A blue light line runs up each side of a reception robot. This part fills the slot in the side shell and spreads the light.

- The slot tapers: its ends are arcs of radius 4.5 and 10 mm, with centres 613.6 mm apart, joined by straight tangents. The shell is 3 mm thick and flat there.
- The part goes in from behind and must not be able to fall or be pushed outward.
- An LED strip 580 × 8 × 2 mm sticks to its back.
- The light should also be seen from in front of and behind the robot, not only from the side.
- It is wiped, and knocked in doorways.
- Two per robot, 1,000 a year.

Opal acrylic spreads the light, where clear sheet would show each LED as a dot, and it cuts cleanly on a laser. I cut the larger outline from sheet and rout a step round it, so there is no tool to pay for on a part 631 mm long.

The step makes a flange 1.5 mm thick that reaches 1.5 mm beyond the slot all round and stops against the back of the shell. A knock from outside meets the bond; nothing can pull the piece out through the front. The nose is 0.2 mm smaller than the slot on every side, so it drops in without filing.

It rises 4.5 mm above the flange. Through a 3 mm shell that leaves 1.5 mm standing proud, and this lit edge is what people ahead and behind see. Even at the narrow end the back is 12 mm wide, enough for the 8 mm LED strip.

The front edge of the nose has a 0.5 mm chamfer all round, cut on the router with the step. A square corner there, 1.5 mm proud of the shell, catches the cloth and chips when it is knocked.

The part in CadQuery (millimetres):

```python
"""Side diffuser."""

import math
import cadquery as cq

INLAY_GAP = 0.2
INLAY_FLANGE_T = 1.5  # thickness of the flange that stops against the back of the shell
LIGHT_LINE, LIGHT_FLANGE, DIFFUSER_H = ((-76, -705, 4.5), (-48, -92, 10)), 1.5, 4.5  # centre and radius of each end
NOSE_BEVEL = 0.5  # the nose stands proud, where a square edge catches the cloth and chips


def light_line(grow=0):
    """The tapered slot of a side light, centred and laid along x."""
    (x0, y0, r0), (x1, y1, r1) = LIGHT_LINE
    length, r0, r1 = math.hypot(x1 - x0, y1 - y0), r0 + grow, r1 + grow
    a, b = -length / 2, length / 2
    sin = (r1 - r0) / length
    cos = math.sqrt(1 - sin**2)
    return (
        cq.Workplane("XY")
        .moveTo(a - r0 * sin, r0 * cos)
        .threePointArc((a - r0, 0), (a - r0 * sin, -r0 * cos))
        .lineTo(b - r1 * sin, -r1 * cos)
        .threePointArc((b + r1, 0), (b - r1 * sin, r1 * cos))
        .close()
    )


DIFFUSER = light_line(LIGHT_FLANGE), light_line(-INLAY_GAP), DIFFUSER_H


def inlay(flange, outline, height):
    """A piece that goes into its opening from behind, up to its flange."""
    return flange.extrude(INLAY_FLANGE_T).union(outline.extrude(INLAY_FLANGE_T + height))


def make_diffuser():
    return inlay(*DIFFUSER).faces(">Z").edges().chamfer(NOSE_BEVEL)


result = make_diffuser()
```
